- Joins a hermetic pump to its four rubber mounts. One per machine, 2,000 a year.
- Datum: pump axis and the deck below it.
- Mounts: 40 mm in diameter, at the corners of a 190 mm square. Their tops are 20 mm above the deck, each with an M8 stud pointing up.
- Pump: its lower end is a steel dome with a crown radius of 171.7 mm, good out to 68 mm from the axis. It holds pressure, so it can't be drilled.
- The pump should sit as low as it can, with at least 10 mm between dome and deck.
- A cabinet wall stands 132 mm from the axis, parallel to a side of the square; the pump sways on its rubber.
- Load: the pump weighs an estimated 41 kg, so 100 N a mount. It runs at 3500 rpm, with up to 34 N m at start.

The dome can't take screws, so the foot is welded to it. A flat plate of S235, 4.76 mm thick, is enough: cut by laser, deburred and painted with the pump.

The dome sits in a 110 mm hole, which centres it and gives a long round seam. It sinks 9 mm into the hole and ends about 16 mm above the deck. On a plate without a hole the whole pump would stand 9 mm higher.

Four arms reach out to the mounts, with 9 mm holes for the M8 studs. The load acts 79 mm from the edge of the hole, where an arm is about 119 mm wide: 100 × 79 / (119 × 4.76² / 6) = 18 MPa. That leaves plenty for starting and for jolts when the machine is rolled.

The plate measures 228 mm each way, which leaves 18 mm to the cabinet wall for the pump's sway. Between the arms it is waisted, but 26 mm remain beside the hole.

The model, in OpenSCAD:

```openscad
// Pump foot. The pump's axis is z; z = 0 is the plate's underside, which lies on the mounts, 20 mm above the deck.

$fn = 180;

PUMP_T = 4.76;
FOOT_HOLES = 190;
FOOT_SEAT = 110;
CLEAR_M8 = 9;

tip = FOOT_HOLES / 2 + 19;
waist = 74;
arm = [[waist, 0], [tip, tip - 34], [tip, tip], [tip - 34, tip]];
arm_radii = [60, 30, 18, 30];

function corners(size) = [for (i = [-1, 1], j = [-1, 1]) [i * size[0] / 2, j * size[1] / 2]];

function unit(v) = v / norm(v);

function turned(p, a) = [p[0] * cos(a) - p[1] * sin(a), p[0] * sin(a) + p[1] * cos(a)];

// The arc that rounds corner b, on the way from a to c.
function corner_arc(a, b, c, radius) =
    let (
        u = unit(a - b),
        v = unit(c - b),
        half = acos(u * v) / 2,
        middle = b + unit(u + v) * radius / sin(half),
        first = b + u * radius / tan(half) - middle,
        sweep = -sign(cross(u, v)) * (180 - 2 * half),
        steps = ceil(abs(sweep) * $fn / 360)
    )
    [for (k = [0 : steps]) middle + turned(first, sweep * k / steps)];

// Lines through the points, closed, with an arc of the given radius at each corner.
function rounded_line(points, radii) =
    let (n = len(points))
    [for (k = [0 : n - 1])
        each corner_arc(points[(k + n - 1) % n], points[k], points[(k + 1) % n], radii[k])];

module drill(d, places, z0 = -5, z1 = 5) {
    for (p = places)
        translate([p[0], p[1], z0])
            cylinder(d = d, h = z1 - z0);
}

difference() {
    linear_extrude(PUMP_T)
        polygon(rounded_line(
            [for (a = [0 : 90 : 270], p = arm) turned(p, a)],
            [for (a = [0 : 90 : 270], radius = arm_radii) radius]
        ));
    drill(FOOT_SEAT, [[0, 0]]);
    drill(CLEAR_M8, corners([FOOT_HOLES, FOOT_HOLES]));
}
```
